This is the firm core of a prosthetic fingertip, under a soft cover. It must be exchangeable on the metal link that bends it. Datum: the middle joint's axis, with the finger straight.

- Link: 5 mm wide, sloping down 5 degrees, reaching 19 mm forward, and at most 3.2 below and 3.3 above its centre line. It has two 2 mm cross holes, 12 and 16.5 forward and 1 below that line, for spring pins 12 mm long.
- Return spring: 3.8 mm diameter, above the link; it hooks on a 1 mm cross pin 32 forward and 0.4 below the axis, and pulls up to 4.5 N.
- Cover: 1.1 mm silicone, with an inside rib 2.2 wide and 0.7 high, 23 forward.
- The sleeved end of the finger's first segment is 10.1 mm in radius about the axis, and the tip bends 98 degrees round it.
- Neighbouring fingers are 20 mm away.
- Force on the pad, 32 forward: up to 9 N.
- 1,200 a year.

Nylon is enough here: the 9 N on the pad levers about 40 N onto the front pin, and the pin bears on some 13 mm² of PA12, so the pressure is about 3 MPa.

I print it in nylon powder. The form curves down by 30 degrees, has a groove all round and is slotted from two sides, which would need a mould with several slides. The pin holes are drilled afterwards, since printed holes vary too much for spring pins.

The core is 14.8 mm wide and ends about 39 mm from the joint. Its back is hollowed to a 10.35 mm radius, so it swings past the sleeved segment with 0.25 mm to spare. The link's slot is 5.3 mm wide, and the two pins stop the tip from rocking.

A 4.4 mm slot over the link is open at the top. The spring can be laid in from above before its pin is pushed through, and moves freely as the finger bends. The groove, 0.7 mm deep, keeps the cover from pulling off.

The model, in build123d:

```python
"""Fingertip."""

import functools
import math
from bisect import bisect
from itertools import accumulate
from build123d import *

DOWEL_D = 2
AXLE_D = 1
BOND = 0.05
PRINT_PLAY = 0.3
LINK_DRUM_R = 3.2
SEGMENT_W = 15.5
SEGMENT_TOP = 18.7
CROWN_R = 6
JOINT_Z = 9.7
JOINT_R = SEGMENT_TOP - JOINT_Z
LINK_W = 5
ANCHOR_AT = (6.2, 3.5)  # spring anchor, from the middle joint
SHEAR_PIN_D = 1.5
LINK_END = 19
LINK_PINS = (12, 16.5)
LINK_PIN_Z = -1
LINK_DROOP = Rot(Y=5)  # the link slopes down in the fingertip, under the spring
LINK_SHOULDER = (LINK_DROOP.inverse() * Pos(ANCHOR_AT[0], 0, ANCHOR_AT[1])).position.Z - SHEAR_PIN_D / 2
HOOK_AT = (32, -0.4)  # the spring's far pin
SPRING_D = 3.8
SPRING_HOOK = 2
SLEEVE_T = 1.1
COVER_T = 1.1
COVER_GAP = 0.25
COVER_RIB_X = 23
SKIN_GROOVE_W = 2.5
SKIN_GROOVE_DEPTH = 0.7
TIP_START = 6
TIP_ROWS = [(3, 1, 0, 8.5, 8.3), (10, 0.9, 0, 8.5, 8.2), (17, 0.6, 3, 8.3, 7.9), (23, -0.2, 12, 8.1, 7.6), (28, -2.1, 26, 7.8, 7), (33, -4.8, 30, 7.2, 6.2)]
TIP_DOME, TIP_FULLNESS = 7, 2.3
COLLAR = (6.5, 34, 11, 3.5)  # only for a raised back in ring(), which the fingertip doesn't have
CUT = Mode.SUBTRACT


def polar(radius, angle):
    return radius * math.cos(math.radians(angle)), radius * math.sin(math.radians(angle))


def blended(corners):
    """For each corner (u, v[, radius]): where its arc starts, its middle, its end, and its radius, positive in a left turn."""
    points, arcs = [Vector(c[0], c[1]) for c in corners], []
    for k, corner in enumerate(corners):
        here = points[k]
        if len(corner) == 2:
            arcs.append((here, here, here, 0))
            continue
        back, on = (points[k - 1] - here).normalized(), (points[(k + 1) % len(points)] - here).normalized()
        half, radius = math.acos(back.dot(on)) / 2, corner[2]
        middle = here + (back + on).normalized() * (radius / math.sin(half) - radius)
        arcs.append((here + back * (radius / math.tan(half)), middle, here + on * (radius / math.tan(half)), math.copysign(radius, on.cross(back).Z)))
    return arcs


def outline(corners, plane=Plane.XY):
    """A sketch through corners with their radii."""
    arcs = blended(corners)
    with BuildSketch() as sketch:
        with BuildLine():
            for before, (start, middle, end, radius) in zip(arcs[-1:] + arcs, arcs):
                if (start - before[2]).length > 1e-6:
                    Line(before[2], start)
                if radius:
                    ThreePointArc(start, middle, end)
        make_face()
    return plane * sketch.face()


def oblong(u0, u1, v0, v1, radius=0):
    return [(u, v, radius) if radius else (u, v) for u, v in ((u0, v0), (u1, v0), (u1, v1), (u0, v1))]


def centred(wide, high, radius=0, v=0):
    return oblong(-wide / 2, wide / 2, v - high / 2, v + high / 2, radius)


def across(x):
    return Plane.YZ.offset(x)


def ring(place, half, back, palm, p=2, q=2, tunnel_y=0, tunnel_z=0, counts=(3, 4, 3, 10)):
    """Points round a section in the place's YZ plane: two half superellipses. The back one can be raised in the middle; here it isn't."""
    def rise(y):
        return max(1 - abs(y / half) ** p, 0) ** (1 / q)

    def top(y):
        t = min(max((COLLAR[1] / 2 + 4.5 - abs(y - tunnel_y)) / 7.5, 0), 1)
        return back * rise(y) + max(tunnel_z - back * rise(y), 0) * t * t * (3 - 2 * t)

    knots = [0, *(math.acos((tunnel_y + s * min(22, half * 0.6)) / half) for s in (1, -1)), math.pi, 2 * math.pi]
    points = []
    for a, b, count in zip(knots, knots[1:], counts):
        ys = [half * math.cos(a + (b - a) * k / 120) for k in range(121)]
        fine = [(y, top(y) if a < math.pi else -palm * rise(y)) for y in ys]
        run = [0, *accumulate(map(math.dist, fine, fine[1:]))]
        for s in (run[-1] * k / count for k in range(count)):
            i = bisect(run, s) - 1
            t = (s - run[i]) / (run[i + 1] - run[i])
            points.append(Vector(0, *(u + (v - u) * t for u, v in zip(fine[i], fine[i + 1]))))
    seam = len(points) - counts[-1] // 2
    return [(place * Pos(point)).position for point in points[seam:] + points[:seam]]


def domed(rows, depth):
    """The rows, closed by a dome on the last."""
    place, half, back, palm, *fullness = rows[-1]
    arc = [polar(1, angle) for angle in (25, 48, 68, 83)]
    return [*rows, *((place * Pos(depth * s, 0, 0), half * c, back * c, palm * c, *fullness) for c, s in arc)]


def skin(rows, counts=(3, 4, 3, 10), steps=12):
    """A smooth solid through the rows, lofted at even steps."""
    rings = [ring(*row, counts=counts) for row in rows]
    run = [0, *accumulate(sum((b - a).length for a, b in zip(*pair)) / sum(counts) for pair in zip(rings, rings[1:]))]
    rails = [Edge.make_spline(list(points), parameters=run).geom_adaptor() for points in zip(*rings)]
    sections = [[Vector(rail.Value(run[-1] * k / steps)) for rail in rails] for k in range(steps + 1)]
    return Solid.make_loft([Wire([Edge.make_spline(points, periodic=True, parameters=list(range(len(points) + 1)))]) for points in sections])


@functools.cache
def tip_skin(inset):
    rows = [(Pos(x, 0, z) * Rot(Y=tilt), w - inset, h - inset, h - inset, TIP_FULLNESS, TIP_FULLNESS) for x, z, tilt, w, h in TIP_ROWS]
    return skin(domed(rows, TIP_DOME - inset), steps=20)


def joint_room():
    """What the sleeve's round end sweeps about the middle joint, and all behind it."""
    grown = SLEEVE_T + COVER_GAP
    half, radius = SEGMENT_W / 2 + grown, JOINT_R + grown
    with BuildPart() as room:
        revolve(outline([(0, -half), (0, half), (-radius, half, CROWN_R + grown), (-radius, -half, CROWN_R + grown)]), Axis.Y)
        extrude(outline(centred(30, 30), across(TIP_START)), -30)
    return room.part


def tip_core(inset, play=0):
    """The fingertip's form, with a groove all round for the cover's rib."""
    with BuildPart() as groove:
        extrude(outline(centred(30, 30), across(COVER_RIB_X)), (SKIN_GROOVE_W - play) / 2, both=True)
        add(tip_skin(inset + SKIN_GROOVE_DEPTH), mode=CUT)
    with BuildPart() as core:
        add(tip_skin(inset))
        add(groove.part, mode=CUT)
    return core.part


hook = Pos(HOOK_AT[0], 0, HOOK_AT[1])
with BuildPart() as tip:
    add(tip_core(COVER_T))
    add(joint_room(), mode=CUT)
    extrude(LINK_DROOP * outline(oblong(0, LINK_END + PRINT_PLAY, -LINK_DRUM_R - PRINT_PLAY / 2, LINK_SHOULDER, 1.5), Plane.XZ), (LINK_W + PRINT_PLAY) / 2, both=True, mode=CUT)
    extrude(hook * LINK_DROOP * outline(oblong(-HOOK_AT[0], SPRING_HOOK, -SPRING_D / 2 - PRINT_PLAY, 12), Plane.XZ), SPRING_D / 2 + PRINT_PLAY, both=True, mode=CUT)
    with Locations(*(LINK_DROOP * Pos(x, 0, LINK_PIN_Z) * Rot(X=90) for x in LINK_PINS)):
        Hole(DOWEL_D / 2)
    with Locations(hook * Rot(X=90)):
        Hole((AXLE_D + BOND) / 2)

result = tip.part
```
